This part is the top and both ends of a bench syringe pump, and its drive is built on it. Datum: left rear corner (seen from behind) at bench level, x along, y forward, z up, in mm.

- Two blocks stand on top at z 96, held by M4 screws from below at x 10, 28, 203 and 216, y 28.5 and 68.5. The drive pushes them apart with up to 430 N. One covers x 1 to 38.5, y 8.5 to 88.5, the other x 195.5 to 224.5, y 12 to 85; openings in the top must lie under them.
- M4 set screws in the blocks are reached from below at x 32.5 and 201.5, y 20 and 77.
- A 25 mm pulley with its belt passes through at x 202.5 to 218.5, centred on y 48.5.
- Foam strips 4 wide and 3.5 thick, squeezed to 2.5, sit on ledges at z 92, centred on y 11.5 and 85.5. They run from x 3.5 to 222.5.
- The ledges are 1.5 thick and span y 0 to 14.5 and 82.5 to 99. They stop at x 2.5 and 223.5, except for their outer 4 mm (y 0 to 4 and 95 to 99), which run the full width; the ends pass under these.
- Inner side walls have outer faces at x 2.3 and 223.7, with M3 screws at (y 7, z 49) and (y 128, z 53).
- Ends fit between y 1.5 and 172.5, under a slope y + z = 189.

Liquid spilt on top must run off outside the strips. Yearly need: 1,000.

One folded sheet keeps the top free of joints where spills land. I use 1.5 mm 5052-H32 aluminium, laser-cut, bent and powder-coated.

The deck's underside is at z 94.5, which squeezes the foam to 2.5 mm. Its long edges turn down 20 degrees and end 45 mm from the centre line; the strips' outer edges are at 39 mm, so drips fall outside them.

The end walls fold down at x 0.5. Their inner faces are then 0.3 mm off the inner walls, room for two coats of powder. They follow the slope at the front with a small gap, and their M3 screws pass through 4 mm holes to absorb bend scatter.

Block screws and set screws get 4.5 mm holes. The belt window is 17.5 x 28 mm, enough to bring the pulley up from below. Front and rear stay open under the deck, so a spanner can reach the drive. Reliefs part the end bends from the turned-down edges. Left open, these four slots would miss the need on spills: they are 1.5 mm wide and run on 3 mm past the strips' ends, and the two at the belt's end lie bare beside the block, so liquid could drip inside the end wall. I have all four filled flush with silicone sealant, out to the end wall's outer face, after powder-coating and before the blocks go on, since one block covers two of them. The sealant is a neutral-cure one, which doesn't corrode aluminium.

CAD program (build123d, mm):

```python
"""Cover."""

from math import cos, radians, sin, sqrt
from build123d import *

LENGTH, DEPTH = 226, 174
WALL_Z = 92
DECK_Z = 96
SHEET = 1.5
BEND_R = 1.5
OUTER_R = BEND_R + SHEET
SLOPE_Y = 99
LEDGE_FULL = 4
END_X, END_Z, GAP = 0.5, 8.5, 0.5  # the cover's end walls
DECK_HALF, SKIRT, SKIRT_ANGLE, DECK_BEND_HALF = 39.5, 6, 20, 36.5
END_SCREWS = REAR_SCREW, FRONT_SCREW = (7, 49), (128, 53)
M4_CLEAR = 4.5
CASE_CLEAR = 4  # the case screws' holes take up the scatter of the bends
AXIS_Y = 48.5
ROD_Y = 28.5
ROD_SEAT = 12
MOUNT_Y = 20
HOLDER_X = 1
HOLDER_L = 37.5
HOLDER_MOUNTS = (9, 27)
DRIVE_X = 195.5
DRIVE_MOUNTS = (7.5, 20.5)
POCKET_X = 6
BELT_WINDOW = (DRIVE_X + POCKET_X, 219, 14)  # from x, to x, half width; pulley and belt pass through it
HOLDER_END = HOLDER_X + HOLDER_L
DECK_HOLES = [(x, AXIS_Y + y) for x in [HOLDER_X + m for m in HOLDER_MOUNTS] + [DRIVE_X + m for m in DRIVE_MOUNTS]
              for y in (-MOUNT_Y, MOUNT_Y)]
ROD_SCREWS = [(x, AXIS_Y + y) for x in (HOLDER_END - ROD_SEAT / 2, DRIVE_X + ROD_SEAT / 2) for y in (-ROD_Y, ROD_Y)]
INNER_SLOPE = SLOPE_Y + WALL_Z - (SHEET + GAP) * sqrt(2)  # y + z along the edges under the front panel
UNDER_LEDGE = WALL_Z - SHEET - GAP


def both(*ys):
    return [side * y for y in ys for side in (-1, 1)]


def bent(*corners, sheet=SHEET, radius=BEND_R):
    """Section of a bent sheet, from the corners of its outer face in clockwise order."""
    with BuildSketch() as section:
        with BuildLine():
            FilletPolyline(*corners, radius=radius + sheet)
            offset(amount=sheet, side=Side.RIGHT)
        make_face()
    return section.sketch


def rounded(*corners):
    """A polygon of (x, y) or (x, y, radius) corners."""
    with BuildSketch() as shape:
        Polygon(*[c[:2] for c in corners], align=None)
        for c in corners:
            if len(c) == 3:
                fillet(shape.vertices().sort_by_distance((*c[:2], 0))[0], c[2])
    face = shape.face()
    return face if face.normal_at().Z > 0 else -face


END_WALL = [(AXIS_Y - DECK_BEND_HALF, DECK_Z), (AXIS_Y - DECK_BEND_HALF, WALL_Z - 0.5), (LEDGE_FULL + 2, WALL_Z - 0.5), (LEDGE_FULL + GAP, UNDER_LEDGE),
            (SHEET + GAP, UNDER_LEDGE, BEND_R), (SHEET + GAP, END_Z, 1), (DEPTH - SHEET - GAP, END_Z, 1),
            (DEPTH - SHEET - GAP, INNER_SLOPE - DEPTH + SHEET + GAP, BEND_R), (INNER_SLOPE - UNDER_LEDGE, UNDER_LEDGE, BEND_R),
            (SLOPE_Y - LEDGE_FULL - GAP, UNDER_LEDGE), (SLOPE_Y - LEDGE_FULL - 4, WALL_Z - 0.5), (AXIS_Y + DECK_BEND_HALF, WALL_Z - 0.5),
            (AXIS_Y + DECK_BEND_HALF, DECK_Z)]
MIDDLE = Plane.YZ.offset(LENGTH / 2)


def deck_openings():
    """Screw holes, the way to the rods' set screws, the belt's window and the reliefs at the end bends."""
    with BuildSketch() as openings:
        with Locations(DECK_HOLES + ROD_SCREWS):
            Circle(M4_CLEAR / 2)
        with Locations(((BELT_WINDOW[0] + BELT_WINDOW[1]) / 2, AXIS_Y)):
            RectangleRounded(BELT_WINDOW[1] - BELT_WINDOW[0], 2 * BELT_WINDOW[2], 1)
        with Locations([(x, AXIS_Y + y) for x in (END_X, LENGTH - END_X) for y in both(DECK_BEND_HALF + SHEET / 2)]):
            Rectangle(2 * OUTER_R + SHEET, SHEET)  # filled flush with silicone sealant after powder-coating
    return openings.sketch


tip_y, tip_z = DECK_HALF + SKIRT * cos(radians(SKIRT_ANGLE)), DECK_Z - SKIRT * sin(radians(SKIRT_ANGLE))
with BuildPart() as end_wall:
    with BuildSketch(Plane.XZ):
        add(bent((END_X, END_Z), (END_X, DECK_Z), (END_X + OUTER_R + 1, DECK_Z)))
    extrude(amount=-DEPTH)
    with BuildSketch(Plane.YZ):
        add(rounded(*END_WALL))
        with Locations(END_SCREWS):
            Circle(CASE_CLEAR / 2, mode=Mode.SUBTRACT)
    extrude(amount=END_X + OUTER_R, mode=Mode.INTERSECT)
with BuildPart() as cover:
    with BuildSketch(Plane.YZ.offset(END_X)):
        add(bent((AXIS_Y - tip_y, tip_z), (AXIS_Y - DECK_HALF, DECK_Z), (AXIS_Y + DECK_HALF, DECK_Z), (AXIS_Y + tip_y, tip_z)))
    extrude(amount=LENGTH - 2 * END_X)
    with BuildSketch(Plane.XY.offset(DECK_Z)):
        add(deck_openings())
        with Locations([(x, AXIS_Y) for x in (END_X, LENGTH - END_X)]):
            Rectangle(2 * OUTER_R, 2 * DECK_BEND_HALF)
    extrude(amount=-SHEET, mode=Mode.SUBTRACT)
    add(end_wall.part)
    mirror(end_wall.part, MIDDLE)

result = cover.part
```
